The last gear of a micro servo also carries the user's arm. Heights in mm from the wheel's underside.
- Driver: 8 teeth, module 0.4, 22.5°, shift +0.33, tip radius 2.1, 6.5 away, height −0.3 to 3.6; ratio 3:1.
- Sensor shaft from below: diameter 1.4, two flats 1.0 apart, up to height 2.4. It must follow without play, yet pull off for repair.
- Bearing sleeve fixed to the cover: bore 4.48, outside 6.2, height 1.2 to 5.3.
- Housing: radius 5.28, ceiling at 4.3.
- Fixed stop shoulders hang from the ceiling to 3.65, radius 2.9–5.4, spanning 140° centred on the driver's side. Travel must end at ±95°.
- Arm, height 5.5 to 8.5: 20 serrations, 4.1 over crests, 3.8 at roots; tapping screw in a 1.5 hole.
- 0.16 N m at stall, greased.
- 300,000 per year.

Wheel, stop, bearing neck and arm spline all share one torque path, so I mould them as one piece in acetal, which also slides well in the sleeve. The wheel has 24 teeth of module 0.4 with a 3.5 mm face.

The fixed sleeve reaches down inside the teeth, so the wheel is recessed round a 4.4 mm neck. A 1.1 mm web and a rim about 1.1 mm thick below the tooth roots remain.

Stopping at ±95° against 140° of shoulder leaves 360 − 140 − 190 = 30° for the lug. It rises from a filled sector opposite the driver, where the teeth never mesh, and overlaps the shoulders by 0.5 mm.

The keyed bore clears the sensor shaft slightly. Four tiny ribs, each standing 0.02 mm into the flats, crush to take up the play and still let the gear pull off. At the spline's root stall gives about 15 MPa in shear, even with the screw hole.

The model, in build123d:

```python
"""Output gear.

The model's zero is the wheel's underside, and the driver lies toward -X.
The constants' heights (_Z, _TOP and TOWER_CEILING) count from the servo's bottom face, 17.3 mm lower.
"""

import math
from collections import namedtuple
from build123d import *

EDGE_R = 0.15
TOWER_TOP = 22.4
TOWER_WALL = 0.8
TOWER_CEILING = TOWER_TOP - TOWER_WALL
LEAD_IN, FLARE = 0.3, 0.15  # the depth of a lead-in, and its width where a wall is too thin for 45 degrees
PLAY = 0.05
SNUG = 0.02
END_FLOAT = 0.1
SLEEVE_Z = 18.5
LUG_ANGLE = 30
DECK_TOP, PAD_H = 13.2, 0.2  # the floor under the gears, and the pad on it that carries the first gear
Teeth = namedtuple("Teeth", "module count pressure_angle shift tip_r root_r")
BACKLASH = 0.02  # with the play of the bores it lets the output rock by about 2.5 degrees
OUTPUT_WHEEL = Teeth(0.4, 24, 22.5, -0.07, 5.18, 4.34)
FACE_1, FACE_2, FACE_3, OUTPUT_FACE, WHEEL_GAP = 0.6, 0.8, 1.6, 3.5, 0.3
GEAR_1_Z = DECK_TOP + PAD_H
GEAR_2_Z = GEAR_1_Z + FACE_1 + WHEEL_GAP
GEAR_3_Z = GEAR_2_Z + FACE_2 + WHEEL_GAP
OUTPUT_Z = GEAR_3_Z + FACE_3 + WHEEL_GAP
NECK_D, NECK_TOP, SPLINE_TOP = 4.4, 22.8, 25.8
SPLINE_D, SPLINE_ROOT_D, SPLINE_TEETH, SPLINE_END_R, ARM_HOLE_D = 4.1, 3.8, 20, 0.5, 1.5
ARM_HOLE_DEPTH = 4.4
OUTPUT_RIM_D = 6.5
CRUSH_R, CRUSH_H, CRUSH_PITCH = 0.15, 0.02, 0.6  # four ribs that the potentiometer's flats crush
POT_SHAFT_D = 1.4
POT_FLATS = 1
POT_GRIP = 2.4
UP = (Align.CENTER, Align.CENTER, Align.MIN)


def level(z):
    return Plane.XY.offset(z)


def polar(radius, degrees):
    return radius * math.cos(math.radians(degrees)), radius * math.sin(math.radians(degrees))


def arc(*points):
    """The arc through three points, each a radius and an angle."""
    return Edge.make_three_point_arc(*(polar(*point) for point in points))


def mouth(part, x, y, z, d):
    """The round edge of diameter d about (x, y, z)."""
    rounds = part.edges().filter_by(GeomType.CIRCLE)
    return [e for e in rounds if (e.arc_center - Vector(x, y, z)).length < 0.01 and abs(2 * e.radius - d) < 0.02]


def gear_sketch(teeth, turned=0):
    """Involute spur teeth with fully round roots; the first one points along the angle turned."""
    alpha, pitch = math.radians(teeth.pressure_angle), 360 / teeth.count
    pitch_r = teeth.module * teeth.count / 2
    base_r, root, tip = pitch_r * math.cos(alpha), teeth.root_r, teeth.tip_r
    thickness = teeth.module * (math.pi / 2 + 2 * teeth.shift * math.tan(alpha)) - BACKLASH / 2

    def roll(radius):
        return math.sqrt(max(radius**2 - base_r**2, 0))

    def half(radius):
        turn = roll(radius) / base_r
        return math.degrees(thickness / (2 * pitch_r) + math.tan(alpha) - alpha - turn + math.atan(turn))

    centre = root  # of the root's round, which touches both flanks
    for _ in range(20):
        centre = root + base_r * math.radians(pitch / 2 - half(centre))
    start = max(roll(centre) - (centre - root), 0)
    flank = [math.hypot(base_r, start + (roll(tip) - start) * k / 4) for k in range(5)]
    foot, edges = flank[0], []
    for at in (turned + k * pitch for k in range(teeth.count)):
        edges += [arc(*((r, at + side * half(r)) for r in radii)) for side in (-1, 1) for radii in (flank[:3], flank[2:])]
        edges += [
            arc((tip, at - half(tip)), (tip, at), (tip, at + half(tip))),
            arc((foot, at + half(foot)), (root, at + pitch / 2), (foot, at + pitch - half(foot))),
        ]
    return Face(Wire(edges))


def spline_sketch():
    """Fine, round serrations."""
    crest, root, step = SPLINE_D / 2, SPLINE_ROOT_D / 2, 90 / SPLINE_TEETH
    middle = (crest + root) / 2
    return Face(Wire(
        arc((middle, (2 * k - 1) * step), (root if k % 2 else crest, 2 * k * step), (middle, (2 * k + 1) * step)) for k in range(2 * SPLINE_TEETH)
    ))


def sector_sketch(inner, outer, middle, angle):
    """A part of a ring, angle wide about the direction middle."""
    with BuildSketch() as sector:
        Circle(outer)
        Circle(inner, mode=Mode.SUBTRACT)
        Polygon((0, 0), *(polar(2 * outer, middle + k * angle / 2) for k in (-1, 0, 1)), align=None, mode=Mode.INTERSECT)
    return sector.sketch


web, neck_top, top = SLEEVE_Z - END_FLOAT - OUTPUT_Z, NECK_TOP - OUTPUT_Z, SPLINE_TOP - OUTPUT_Z
with BuildPart() as gear:
    extrude(level(neck_top) * spline_sketch(), top - neck_top, dir=(0, 0, 1))
    with BuildSketch(Plane.XZ):  # round lead-in for the arm
        with Locations((SPLINE_D / 2 + PLAY - SPLINE_END_R, top - SPLINE_END_R)):
            Rectangle(2 * SPLINE_END_R, 2 * SPLINE_END_R, align=(Align.MIN, Align.MIN))
            Circle(SPLINE_END_R, mode=Mode.SUBTRACT)
    revolve(axis=Axis.Z, mode=Mode.SUBTRACT)
    Cylinder(NECK_D / 2, neck_top, align=UP)
    extrude(gear_sketch(OUTPUT_WHEEL, 180 + 180 / OUTPUT_WHEEL.count), OUTPUT_FACE, dir=(0, 0, 1))
    with BuildSketch():  # the stop lug rises from a filled sector, which never meshes
        add(sector_sketch(OUTPUT_RIM_D / 2, OUTPUT_WHEEL.tip_r, 0, LUG_ANGLE))
    extrude(amount=TOWER_CEILING - END_FLOAT - PLAY - OUTPUT_Z)
    with BuildSketch(level(web)):  # the cover's sleeve stands in this recess
        Circle(OUTPUT_RIM_D / 2)
        Circle(NECK_D / 2, mode=Mode.SUBTRACT)
    extrude(amount=OUTPUT_FACE - web, mode=Mode.SUBTRACT)
    fillet(mouth(gear, 0, 0, web, NECK_D) + mouth(gear, 0, 0, web, OUTPUT_RIM_D), EDGE_R)
    with BuildSketch():  # slides on the potentiometer's shaft and grips only its flats
        Circle((POT_SHAFT_D + SNUG) / 2)
        Rectangle(POT_FLATS + SNUG, 2 * POT_SHAFT_D, mode=Mode.INTERSECT)
        with GridLocations(POT_FLATS + 2 * (CRUSH_R - CRUSH_H), CRUSH_PITCH, 2, 2):
            Circle(CRUSH_R, mode=Mode.SUBTRACT)
    extrude(amount=POT_GRIP, mode=Mode.SUBTRACT)
    Cone(POT_SHAFT_D / 2 + FLARE, POT_FLATS / 2 - FLARE, 2 * LEAD_IN, align=UP, mode=Mode.SUBTRACT)
    with Locations(level(top)):  # for the arm's tapping screw
        Hole(ARM_HOLE_D / 2, ARM_HOLE_DEPTH)

result = gear.part
```
